The outer rear corner of a punch press's side table needs a cover. No workpiece runs there, but people lean on it and lay tools down: allow 100 N on an unsupported edge.

Datum: the seam corner toward the machine, u outward along the machine, v away from it, z = 0 on the tubes.

- Steel tubes 40 wide run along v with their middles at u = 0, 460 and 723, and along u at v = 20 and 1408.
- M5 threads are at u = 9 and 714, v = 74 and 1354.
- Neighbouring covers end 1 short of the seams u = 0 and v = 0.
- A rim bounds the rest: u = 1073 up to v = 180, slanting to u = 743 at v = 830, on to v = 1428. Its top is at z = 3, and nothing may stand above it but screw heads.
- The crossbeam that feeds the workpiece travels over this corner, to about u = 570 and v = 550. Its underside passes at z = 40, and that of its clamps, up to u = 224, at z = 19.
- Oil and scratches are daily.
- There is one such corner on each side of the machine, mirrored: 200 a year.

The cover is a flat sheet, 3 thick, flush with the rim. The thickness matters at the slanting edge, which hangs out up to 265 from the nearest tube. Under 100 N spread over 300 of width it bends 100 x 265³ / (3 x 200,000 x 675) = 4.6 mm if a tube clamped it all along. But between its corner screws it only lies on the tubes, so it tilts as well: held down by the far screws alone, 734 behind the tube's edge, it would give 100 x 265² x (734 + 265) / (3 x 200,000 x 675) = 17 mm. The stress is then 100 x 265 / 450 = 59 N/mm², so it springs back. Sheet of 1.5 would bend eight times as much.

Stainless 304 needs no coating, so scratches don't turn to rust.

The outline keeps 1 from both seams, for a gap of 2 to each neighbour. It also keeps 1 from the rim, all along: cut to the rim's own size, the sheet would have no room to drop in, even with a true rim. A rim welded more than 1 too far in may still mean trimming; that is its weak spot.

Four 7 holes meet the M5 threads, and leave each screw 1 of room either way. The threads lie 705 apart in separate welded tubes, which can easily be 1 out; 5.5 holes would leave only 0.25. The screws' 9.5 heads still cover the 7 holes.

With no bends or countersinks, the sheet turned over fits the mirrored corner. One laser program makes both.

The sheet keeps nobody out from under the crossbeam, which passes 37 above it, and its clamps 16: a hand would be crushed there. Before the machine runs, the table needs a fence, or a light barrier that stops the feed.

The model, in FreeCAD:

```python
"""Side deck.

The brief's datum lies at x = 1460, y = 1240, z = -1.5; u runs along x and v along y.
"""

import math
import FreeCAD as App
import Part
from FreeCAD import Vector


def pair(pitch, middle=0):
    return middle - pitch / 2, middle + pitch / 2


HOLE_D = 7  # leaves an M5 screw 1 of room either way, as its threads lie in separately welded tubes
TUBE_W = 40
CENTRE_Y = 1240  # where the centre table meets the side tables
TABLE_X, TABLE_Y, TABLE_END = (-373, 2203), 2668, 2533
TABLE_FLARE_Y = (1420, 2070)
DECK_X = 1460
DECK_T = 3
SEAM_X = 360
LEG_X = (750, 1920)
CROSS_X = (TABLE_X[0] + TUBE_W / 2, SEAM_X, LEG_X[0], DECK_X, LEG_X[1], TABLE_X[1] - TUBE_W / 2)
CROSS_Y = (CENTRE_Y + TUBE_W, TABLE_Y - TUBE_W)
CROSS_MID = sum(CROSS_Y) / 2
SEAM_EDGE = 9
RIM_GAP = 1  # room to drop the sheet in


def spots(xs, ys):
    return [(x, y) for x in xs for y in ys]


def corner(a, b, c):
    """Unit ways into and out of the corner b, and the angle by which the path turns left there."""
    u = Vector(b[0] - a[0], b[1] - a[1], 0).normalize()
    v = Vector(c[0] - b[0], c[1] - b[1], 0).normalize()
    return u, v, math.atan2(u.cross(v).z, u.dot(v))


def outline(points):
    """The face within points (u, v) or (u, v, corner radius)."""
    runs = []
    for a, b, c in zip(points[-1:] + points[:-1], points, points[1:] + points[:1]):
        p, radius = Vector(b[0], b[1], 0), b[2] if len(b) > 2 else 0
        if radius:
            u, v, turn = corner(a, b, c)
            leg = radius * math.tan(abs(turn) / 2)
            runs.append([p - u * leg, p + (v - u).normalize() * (radius / math.cos(turn / 2) - radius), p + v * leg])
        else:
            runs.append([p])
    edges = []
    for run, following in zip(runs, runs[1:] + runs[:1]):
        if len(run) == 3:
            edges.append(Part.Arc(*run).toShape())
        edges.append(Part.LineSegment(run[-1], following[0]).toShape())
    return Part.Face(Part.Wire(edges))


def drill(shape, d, length, points, z):
    """Clearance holes for screws seated at height z."""
    return shape.cut([Part.makeCylinder(d / 2, length, Vector(x, y, z), Vector(0, 0, -1)) for x, y in points])


slant = math.atan2(TABLE_END - TABLE_X[1], TABLE_FLARE_Y[1] - TABLE_FLARE_Y[0])
near, far = (y - RIM_GAP * math.tan(slant / 2) for y in TABLE_FLARE_Y)  # so that the slanting edge keeps the same gap
points = [(DECK_X + 1, CENTRE_Y + 1), (TABLE_END - RIM_GAP, CENTRE_Y + 1), (TABLE_END - RIM_GAP, near, 4),
          (TABLE_X[1] - RIM_GAP, far), (TABLE_X[1] - RIM_GAP, TABLE_Y - RIM_GAP), (DECK_X + 1, TABLE_Y - RIM_GAP)]
holes = spots((DECK_X + SEAM_EDGE, CROSS_X[-1] - SEAM_EDGE), pair(1280, CROSS_MID))

face = outline(points)
face.translate(Vector(0, 0, -DECK_T / 2))
part = face.extrude(Vector(0, 0, DECK_T))
part = drill(part, HOLE_D, 12, holes, DECK_T / 2)

result = part
Part.show(result)
```
